- One of two folding blades on a propeller that turns clockwise, seen from above.
- Propeller: 381 mm across, 127 mm pitch, up to 9,300 rpm, 44 N of thrust from the pair.
- Datum: the blade's pivot, 24 mm from the rotor axis.
- Pivot: a steel bush, 6.03 mm in diameter, between two flat faces 4.7 mm apart. A rubber ring on the lower face takes up end play.
- The blade swings freely into line in flight and folds by hand at least 90 degrees each way, past a round boss of 19 mm on the rotor axis.
- Blades of one propeller must match in weight to 0.02 g. Each propeller is balanced, and spun to 11,000 rpm.
- Outdoors, -10 to 40 °C, dry to damp air.
- 800 a year.

At 9,300 rpm the blade's own mass is its main load, and a twisted aerofoil must repeat closely for balance. Glass-filled nylon, PA6-GF30, injection moulded, gives both; 800 a year of one shape can carry a mould. Moulding alone can't be relied on to hold 0.02 g, under 0.2% of a blade, so the blades are weighed and paired.

The root is a disc 18 mm across and 4.4 mm thick. That leaves 0.3 mm in the gap, so a root swollen by damp air still turns. Its hole is 6.25 mm. A blade of about 12 g with its centre 82 mm from the axis pulls 930 N. Across the hole that gives 930 / (11.75 x 4.4) = 18 MPa on average. The spin to 11,000 rpm raises the pull to 930 x (11,000 / 9,300)² = 1,300 N, and the average to 25 MPa.

A flat shank blends into the aerofoil by 42 mm from the pivot, where the chord is widest at 34.3 mm, or 32.8 mm seen from above. From there the slope follows the constant 127 mm pitch, from 17 degrees down to 6 at the tip. Thickness falls from 3.0 to 1.3 mm, which keeps mass near the root. The trailing edge is 0.8 mm, so that it fills.

The part in CadQuery (millimetres):

```python
"""Clockwise blade."""

from math import pi
import cadquery as cq

PROP_D, PROP_PITCH = 381, 127
HOLDER_PIVOT = 24
BLADE_ROOT_D, BLADE_ROOT_T, BLADE_HOLE, BLADE_CAMBER = 18, 4.4, 6.25, 0.05
BLADE_LAND = 0.8  # the trailing edge is the thinnest wall that fills
BLADE_L = PROP_D / 2 - HOLDER_PIVOT
BLADE_SHANK = [(4, 7.8, -7.8, 4.1, 0), (9, 10, -10, 4.1, 0), (14, 12, -12, 4, 0), (19, 13.5, -14.5, 3.8, 0.2), (26, 14, -17, 3.6, 0.65), (34, 14, -18.5, 3.3, 0.95), (42, 13.8, -19, 3.1, 1)]
BLADE_WING = [BLADE_SHANK[-1], (66, 12.5, -17.5, 2.6, 1), (90, 11, -15, 2.2, 1), (115, 9.5, -12.5, 1.9, 1), (140, 8, -10, 1.6, 1), (BLADE_L, 6.5, -7.5, 1.3, 1)]
BLADE_SECTION = [(0, 0, 0), (0.015, 0.42, 0.35), (0.06, 0.75, 0.64), (0.15, 0.93, 0.89), (0.3, 1, 1), (0.55, 1, 0.78), (0.8, 0.87, 0.38), (0.93, 0.62, 0.14), (1, 0.3, 0)]


def blade_slope(row):
    return row[4] * PROP_PITCH / (2 * pi * (row[0] + HOLDER_PIVOT))


def blade_lines(row, way):
    """Upper and lower face of the blade at one row, from the round nose to the trailing edge."""
    x, lead, trail, thick, share = row
    lines = ([], [])
    for f, shank, aerofoil in BLADE_SECTION:
        y = lead + (trail - lead) * f
        mean = blade_slope(row) * y + 4 * BLADE_CAMBER * share * (lead - trail) * f * (1 - f)
        belly = shank + (aerofoil - shank) * share
        for line, side in zip(lines, (1, -1)):
            line.append((way * y, mean + side * (thick * belly + BLADE_LAND * (f > 0.5) * (1 - belly)) / 2))
    return lines


def blade_section(row, way):
    upper, lower = blade_lines(row, way)
    steps = [f ** 0.5 for f, _, _ in BLADE_SECTION]
    return (
        cq.Workplane("YZ", origin=(row[0], 0, 0))
        .spline(upper[:0:-1] + lower, parameters=[-t for t in steps[:0:-1]] + steps)
        .close()
        .val()
    )


way = -1

shank, wing = (cq.Solid.makeLoft([blade_section(row, way) for row in rows]) for rows in (BLADE_SHANK, BLADE_WING))

result = (
    cq.Workplane("XY")
    .circle(BLADE_ROOT_D / 2)
    .circle(BLADE_HOLE / 2)
    .extrude(BLADE_ROOT_T / 2, both=True)
    .union(cq.Workplane(obj=shank).union(cq.Workplane(obj=wing)))
)
```
